- Carries the electronics in a sealed tube and takes their heat to its wall. Two per vehicle, 80 a year, one pattern for both.
- Datum: end cap's floor (x 0) and tube axis, in mm.
- Cap: M4 threads at y ±12, 19 above the axis; hollow radius 44 to x 6, then 53.5 to x 21.
- The tray slides in through a 121 bore.
- Tube ledges run from x 24 to 236, outward of y ±49, tops 2 below the axis. Lips lie 10.6 above them. Wedge locks 6.6 high clamp the tray there, on M3 screws at x 97 and 173, y ±53.5.
- Above: board on posts at x 100 and 170, y ±37; modules on M3 at x 62 and 208, y ±39.
- Below: two converters, 93 W each, on M3 at x 88 and 182, y ±28; loom socket on M3 at x 208, y ±28. One of the two trays also has a fuse holder on M3 at x 57, y ±17, and the earth lug on M4 at x 30, y 22.
- Leads cross between the faces.

Heat decides this piece. Each converter's 93 W must travel about 25 mm sideways to the ledge. In 4 mm aluminium, over some 150 mm of length, that costs 93 × 0.025 / (138 × 0.004 × 0.15) = 28 K. The same 4 mm fills the space under the wedge locks and gives the M3 screws eight turns of thread.

The tray is laser-cut from 5052 sheet, which bends well, with one flange turned up against the cap. It is 117 mm wide, so its edges pass the bore with about 2 mm to spare. Near the cap it narrows to 44 mm to enter the hollow.

Leads cross through two slots of 9 × 19 mm. They lie on the centre line, where no heat flows, since each converter feeds its own side. Tumbling takes off the laser's burr, which would cut leads or scratch the seal bore.

The part in CadQuery (millimetres):

```python
"""Tray."""

import math
import cadquery as cq

SIDES = FORE, AFT = (-1, 1)
CORNERS = [(a, b) for a in SIDES for b in SIDES]  # the four pairs of signs
TRAY_L, TRAY_HALF, TRAY_T, TRAY_NECK, TRAY_FLANGE, TRAY_BEND_R, TRAY_SCREW = 235, 58.5, 4, 22, 27, 5, (12, 19)
LOCK_Y = 53.5
LOCK_SCREW_X = 38
BOARD_X = 135
BOARD_HOLE = (35, 37)
MODULE_X = (62, 208)
MODULE_SCREW_Y = 39
BRICK_Y = 28
BRICK_SCREW_X = 47
WIRE_WAY_X = 45
WIRE_WAY = (9, 19)
INLET_X = 57
INLET_SCREW_Y = 17
EARTH_AT = (30, 22)
LOOM_X = 208
LOOM_SCREW_Y = 28
CLEAR = {3: 3.4, 4: 4.5, 5: 5.5, 6: 6.6, 8: 9}
SUNK_HEAD, SUNK = {3: (6.72, 1.86), 4: (8.96, 2.48)}, 0.3


def both_sides(half):
    """The corners at +y, completed about the x axis."""
    return half + [(x, -y) for x, y in reversed(half)]


STANDOFF_SPOTS = [(BOARD_X + e * BOARD_HOLE[0], s * BOARD_HOLE[1]) for e, s in CORNERS]
MODULE_SPOTS = [(x, s * MODULE_SCREW_Y) for x in MODULE_X for s in SIDES]
BRICK_SPOTS = [(BOARD_X + e * BRICK_SCREW_X, s * BRICK_Y) for s, e in CORNERS]
INLET_SPOTS = [(INLET_X, s * INLET_SCREW_Y) for s in SIDES]
LOOM_SPOTS = [(LOOM_X, s * LOOM_SCREW_Y) for s in SIDES]
LOCK_SPOTS = [(BOARD_X + e * LOCK_SCREW_X, s * LOCK_Y) for s, e in CORNERS]


def tray_plate(start):
    """The flat part, with its neck run out to start."""
    plate = (
        cq.Workplane("XY")
        .polyline(both_sides([(TRAY_L, TRAY_HALF), (38, TRAY_HALF), (22, TRAY_NECK), (start, TRAY_NECK)]))
        .close()
        .extrude(TRAY_T / 2, both=True)
        .edges("|Z and (not <X)")
        .fillet(5)
    )
    # wire ways, on the middle line, which no heat crosses
    wire_ways = (
        cq.Workplane("XY")
        .pushPoints([(BOARD_X + e * WIRE_WAY_X, 0) for e in SIDES])
        .box(*WIRE_WAY, TRAY_T)
        .edges("|Z")
        .fillet(2)
    )
    return plate.cut(wire_ways)


def bent_leg(t, r, height):
    """Section of a leg that rises from a sheet whose underside is y = 0; its outer face is x = 0."""
    c = r + t
    outer, inner = (c - q * math.sqrt(0.5) for q in (c, r))
    return (
        cq.Workplane("XZ", origin=(0, 0, -t / 2))
        .moveTo(c, 0)
        .threePointArc((outer, outer), (0, c))
        .lineTo(0, height)
        .lineTo(t, height)
        .lineTo(t, c)
        .threePointArc((inner, inner), (c, t))
        .close()
    )


leg = bent_leg(TRAY_T, TRAY_BEND_R, TRAY_FLANGE + TRAY_T / 2).extrude(TRAY_NECK, both=True)
flange_holes = (
    cq.Workplane("YZ")
    .pushPoints([(s * TRAY_SCREW[0], TRAY_SCREW[1]) for s in SIDES])
    .circle(CLEAR[4] / 2)
    .extrude(TRAY_T)
)
top = cq.Workplane("XY", origin=(0, 0, TRAY_T / 2))

# threads are plain, at the major diameter
result = (
    tray_plate(TRAY_BEND_R + TRAY_T)
    .union(leg)
    .cut(flange_holes)
    .copyWorkplane(top)
    .pushPoints(STANDOFF_SPOTS)
    .hole(4.2)
    .copyWorkplane(top)
    .pushPoints(MODULE_SPOTS + BRICK_SPOTS + INLET_SPOTS + LOOM_SPOTS)
    .hole(3)
    .copyWorkplane(top)
    .pushPoints([EARTH_AT])
    .hole(4)
    # The head lies SUNK below the face.
    .faces("<Z")
    .workplane(origin=(0, 0, 0))
    .pushPoints(LOCK_SPOTS)
    .cskHole(CLEAR[3], SUNK_HEAD[3][0] + 2 * SUNK, 90)
)
```
